Closing a 41 × 20 mm car servo against rain, this cover also hangs it from M4 screws on 48 × 10 mm and steadies its gears; 5,000 a year. In mm from the footprint's centre and underside, the case's 39.6 × 18.6 rim ends at z15.5, with a 0.6 O-ring on a shoulder at z14.4, M2 × 12 cap screws, each with a 2 × 0.4 O-ring under its head, at (±18.2, ±7.8) and an 18.2 wide boss up to z21.1; the output at (10.8, 0) has a Ø17.2 wheel to z21, a Ø10 × 2.5 bearing from z23.2 under 186 N, then a 0.7 O-ring on its Ø6 shaft. Ø1.5 pins ending by z25.2 need their tops held at (0.6, 0), with 100 N and a Ø13.5 wheel to z23, and at (−7.42, −1.93) and (−13.35, 3.60), with Ø13.5 and Ø6.42 gears to z24.3; stay below z30.

One part locates a bearing and three pins, so their seats must agree closely. I mill it from 6061-T6, inside first, with all the seats cut from one zero, then anodise it black with the bearing's and the pins' seats plugged: a 10 µm film would take 0.01 mm off each bore, which is all the play that the bearing and the closest pin have.

The bearing slides into a 10.01 mm seat with 0.1 mm of end float. Above it a 7.2 mm bore squeezes the shaft's O-ring, which enters over a 30 degree ramp. That bore ends at z 26.55, above the 26 mm roof, so a 15 mm crown rises to z 27 to cover it.

The most heavily loaded pin, at (0.6, 0), gets a close 1.51 mm seat; the other two get 1.54, so that three pins don't fight each other. All seats have lead-ins. The cavity is at z 23.1 over most of the gears and deeper only over the two high ones, which keeps the roof thick elsewhere.

The ears are 2.5 mm thick, with 4.3 mm holes that open to the ends through 2.8 mm slots. The corners are cut down to z 23.9, so the screw heads stay below the roof.

The model, in FreeCAD:

```python
"""Top cover. Carries the ears, the upper bearing, the shaft seal and the tops of the three pins. Going on, it is guided by the boss,
then by the bearing, the pins and the rim, each through a lead-in wider than the play of the one before"""

import math
import FreeCAD as App
import Part
from FreeCAD import Vector

CASE_L, CASE_W, CASE_R, CASE_H = 41, 20, 2, 26
SCREW_X, SCREW_Y = 18.2, 7.8
CORNERS = [(SCREW_X, SCREW_Y), (-SCREW_X, SCREW_Y), (-SCREW_X, -SCREW_Y), (SCREW_X, -SCREW_Y)]
M2_CLEAR = 2.2
SEAT_BEVEL = 0.3
RIM_INSET, RIM_H, RIM_R, LIP_PLAY = 0.7, 1.1, 1.5, 0.02
SEAL_GAP = 0.48
SCREW_SEAL_BORE = 3
SCREW_SEAL_GAP = 0.32
DECK_Z = 15.5
HIGH_SHOULDER_Z = DECK_Z - RIM_H
BOSS_X = -10.5
BOSS_Z = 21.1
RELIEF = 4.4
RELIEF_R = 2.1
EAR_L, EAR_Z, EAR_T = 54.5, 17.5, 2.5
MOUNT_X, MOUNT_Y, MOUNT_D, MOUNT_MOUTH = 24, 5, 4.3, 2.8  # standard servo mount, 48 x 10
ROOM_L, ROOM_W, ROOM_R, ROOM_END_D = 39.2, 18.4, 2.1, 19
GEAR_ROOM, END_FLOAT, SHAFT_FLOAT = 0.2, 0.1, 0.1
TOP_SEAT_Z = 23.9
TOP_BEVEL = 0.4
CROWN_D, CROWN_Z = 15, 27
SHAFT_HOLE_D, SHAFT_SEAL_BORE, SHAFT_SEAL_ROOM = 6.2, 7.2, 0.85
SEAL_RAMP, SEAL_RAMP_ANGLE = 0.25, 30  # its mouth is wider than the stretched O-ring
SHIFT = 0.5
MOTOR_SHIFT = 0.3
TIP_SHIFT = 0.35
MOTOR_PINION = (0.3, 9, MOTOR_SHIFT)
WHEEL_1 = (0.3, 20, -MOTOR_SHIFT)
PINION_1, WHEEL_2 = (0.3, 10, SHIFT), (0.3, 44, -SHIFT)
PINION_2, WHEEL_3 = (0.3, 11, SHIFT), WHEEL_2
PINION_3, OUTPUT_WHEEL = (0.4, 9, SHIFT), (0.4, 42, -SHIFT)
WHEEL_2_FACE = 1.1
WHEEL_3_FACE = 1.6
OUTPUT_FACE = 5
PINION_2_FACE = 1.9
PINION_3_FACE = 5.7
LONG_SEAT_D, SHORT_SEAT_D, PIN_SEAT_Z = 1.51, 1.54, 25.3  # the pin at (0.6, 0) fits closely, the other two have side play; the seats end 0.1 above the tallest pin
COLLAR_T = 0.2
SHIM_T = 0.2
LEAD_IN = 0.1
OUTPUT_X = 10.8
OUTPUT_Z = 16
HUB_H = 2.2
BEARING_OD = 10
BEARING_W = 2.5
SEAT_PLAY = 0.01
MOTOR_X = -10.9


def polar(radius, angle, centre=(0, 0)):
    return centre[0] + radius * math.cos(math.radians(angle)), centre[1] + radius * math.sin(math.radians(angle))


def bearing_of(a, b):
    return math.degrees(math.atan2(b[1] - a[1], b[0] - a[0]))


def tip_d(gear):
    module, teeth, shift = gear
    return module * (teeth + 2 + 2 * min(shift, TIP_SHIFT))


def centres(pinion, wheel):
    return pinion[0] * (pinion[1] + wheel[1]) / 2


def apex(a, from_a, b, from_b):
    """The point at these distances from a and b, left of the line from a to b."""
    base = math.dist(a, b)
    return polar(from_a, bearing_of(a, b) + math.degrees(math.acos((from_a**2 + base**2 - from_b**2) / (2 * from_a * base))), a)


PIN_2_ANGLE = 193.5
MOTOR_AT, OUTPUT_AT = (MOTOR_X, 0), (OUTPUT_X, 0)
PIN_3_AT = (OUTPUT_X - centres(PINION_3, OUTPUT_WHEEL), 0)
PIN_2_AT = polar(centres(PINION_2, WHEEL_3), PIN_2_ANGLE, PIN_3_AT)
PIN_1_AT = apex(MOTOR_AT, centres(MOTOR_PINION, WHEEL_1), PIN_2_AT, centres(PINION_1, WHEEL_2))
GEAR_Z, GEAR_3_Z = BOSS_Z + COLLAR_T, DECK_Z + SHIM_T
WHEEL_2_Z, WHEEL_3_Z = GEAR_Z + PINION_2_FACE, GEAR_3_Z + PINION_3_FACE
UPPER_BEARING_Z = OUTPUT_Z + OUTPUT_FACE + HUB_H
SEAL_Z = UPPER_BEARING_Z + BEARING_W
COVER_SEAT_Z = SEAL_Z + SHAFT_FLOAT
COVER_SEAT_D = BEARING_OD + SEAT_PLAY
SEAL_FLARE = SEAL_RAMP * math.tan(math.radians(SEAL_RAMP_ANGLE))
MOUNTS = [(sx * MOUNT_X, sy * MOUNT_Y) for sx in (1, -1) for sy in (1, -1)]
TOP_LIP_Z = HIGH_SHOULDER_Z + SEAL_GAP
ROOM_Z, HIGH_ROOM_Z = WHEEL_3_Z + WHEEL_3_FACE + END_FLOAT, WHEEL_2_Z + WHEEL_2_FACE + END_FLOAT
PIN_SEATS = [(PIN_1_AT, HIGH_ROOM_Z, SHORT_SEAT_D), (PIN_2_AT, HIGH_ROOM_Z, SHORT_SEAT_D), (PIN_3_AT, ROOM_Z, LONG_SEAT_D)]  # place, mouth and diameter


def arc_outline(arcs):
    """The face within these arcs (centre, radius, start and end angle), joined by straight lines."""
    points = [[Vector(*polar(radius, angle, centre), 0) for angle in (start, (start + end) / 2, end)] for centre, radius, start, end in arcs]
    edges = []
    for before, arc in zip(points[-1:] + points[:-1], points):
        if before[2].distanceToPoint(arc[0]) > 1e-6:
            edges.append(Part.LineSegment(before[2], arc[0]).toShape())
        edges.append(Part.Arc(*arc).toShape())
    return Part.Face(Part.Wire(edges))


def rounded_rectangle(length, width, radius):
    x, y = length / 2 - radius, width / 2 - radius
    return arc_outline([((x, y), radius, 0, 90), ((-x, y), radius, 90, 180), ((-x, -y), radius, 180, 270), ((x, -y), radius, 270, 360)])


def prism(outline, bottom, top):
    return outline.translated(Vector(0, 0, bottom)).extrude(Vector(0, 0, top - bottom))


def cylinder(d, at, bottom, top):
    return Part.makeCylinder(d / 2, top - bottom, Vector(*at, bottom))


def top_edges(shape, z):
    return [e for e in shape.Edges if e.CenterOfMass.z > z - 0.01]


def case_outline():
    return rounded_rectangle(CASE_L, CASE_W, CASE_R)


def rim_outline(play=0.0):
    return rounded_rectangle(CASE_L - 2 * (RIM_INSET - play), CASE_W - 2 * (RIM_INSET - play), RIM_R + play)


def corner_blocks(size, radius):
    """Four squares that reach size into the corners of the case."""
    block = rounded_rectangle(2 * size, 2 * size, radius)
    return [block.translated(Vector(sx * CASE_L / 2, sy * CASE_W / 2, 0)) for sx in (1, -1) for sy in (1, -1)]


def make_ears():
    ears = prism(rounded_rectangle(EAR_L, CASE_W, CASE_R), EAR_Z, EAR_Z + EAR_T)
    for at in MOUNTS:
        ears = ears.cut(cylinder(MOUNT_D, at, EAR_Z, EAR_Z + EAR_T))
    mouth_l = EAR_L - 2 * MOUNT_X
    for sx in (1, -1):
        for sy in (1, -1):
            corner = Vector(sx * EAR_L / 2 - mouth_l / 2, sy * MOUNT_Y - MOUNT_MOUTH / 2, EAR_Z)
            ears = ears.cut(Part.makeBox(mouth_l, MOUNT_MOUTH, EAR_T, corner))
    return ears


def room_outline():
    """A slot with its sides and ends cut flat, and all corners rounded."""
    end_x, end_r = -BOSS_X, ROOM_END_D / 2
    reach = end_r - ROOM_R
    side_y, flat_x = ROOM_W / 2 - ROOM_R, ROOM_L / 2 - ROOM_R
    side_x = end_x + math.sqrt(reach**2 - side_y**2)
    flat_y = math.sqrt(reach**2 - (flat_x - end_x) ** 2)
    low = bearing_of((end_x, 0), (flat_x, flat_y))
    high = bearing_of((end_x, 0), (side_x, side_y))
    half = [
        ((flat_x, flat_y), ROOM_R, 0, low),
        ((end_x, 0), end_r, low, high),
        ((side_x, side_y), ROOM_R, high, 90),
        ((-side_x, side_y), ROOM_R, 90, 180 - high),
        ((-end_x, 0), end_r, 180 - high, 180 - low),
        ((-flat_x, flat_y), ROOM_R, 180 - low, 180),
    ]
    return arc_outline(half + [((-x, -y), r, start + 180, end + 180) for (x, y), r, start, end in half])


def make_roof():
    roof = prism(case_outline(), TOP_SEAT_Z, CASE_H)
    for block in corner_blocks(RELIEF, RELIEF_R):
        roof = roof.cut(prism(block, TOP_SEAT_Z, CASE_H))
    return roof.makeChamfer(TOP_BEVEL, top_edges(roof, CASE_H))


crown = cylinder(CROWN_D, OUTPUT_AT, CASE_H, CROWN_Z)
crown = crown.makeChamfer(TOP_BEVEL, top_edges(crown, CROWN_Z))

cover = prism(case_outline(), TOP_LIP_Z, TOP_SEAT_Z)
for part in (make_ears(), make_roof(), crown):
    cover = cover.fuse(part).removeSplitter()

# the lip around the rim, with its lead-in
cover = cover.cut(prism(rim_outline(LIP_PLAY), 0, DECK_Z))
lip = min(cover.Faces, key=lambda f: f.CenterOfMass.z)
cover = cover.makeChamfer(LEAD_IN, min(lip.Wires, key=lambda w: w.Length).Edges)

# room for the gears
cuts = [prism(room_outline(), 0, ROOM_Z)]
for at, wheel in ((PIN_1_AT, WHEEL_1), (PIN_2_AT, WHEEL_2)):
    cuts.append(cylinder(tip_d(wheel) + 2 * GEAR_ROOM, at, ROOM_Z, HIGH_ROOM_Z))

# bearing seat, shaft seal and shaft hole
for d, z in ((COVER_SEAT_D, COVER_SEAT_Z), (SHAFT_SEAL_BORE, SEAL_Z + SHAFT_SEAL_ROOM), (SHAFT_HOLE_D, CROWN_Z)):
    cuts.append(cylinder(d, OUTPUT_AT, 0, z))
for d, z, flare, length in ((COVER_SEAT_D, ROOM_Z, SEAT_BEVEL, SEAT_BEVEL), (SHAFT_SEAL_BORE, COVER_SEAT_Z, SEAL_FLARE, SEAL_RAMP)):
    cuts.append(Part.makeCone(d / 2 + flare, d / 2, length, Vector(*OUTPUT_AT, z)))

# pin seats
for at, mouth, d in PIN_SEATS:
    cuts.append(cylinder(d, at, mouth, PIN_SEAT_Z))
    cuts.append(Part.makeCone(d / 2 + LEAD_IN, d / 2, LEAD_IN, Vector(*at, mouth)))

# screw holes
for at in CORNERS:
    cuts.append(cylinder(M2_CLEAR, at, DECK_Z, TOP_SEAT_Z))
    cuts.append(cylinder(SCREW_SEAL_BORE, at, TOP_SEAT_Z - SCREW_SEAL_GAP, TOP_SEAT_Z))

for tool in cuts:
    cover = cover.cut(tool)

result = cover.removeSplitter()
Part.show(result)
```
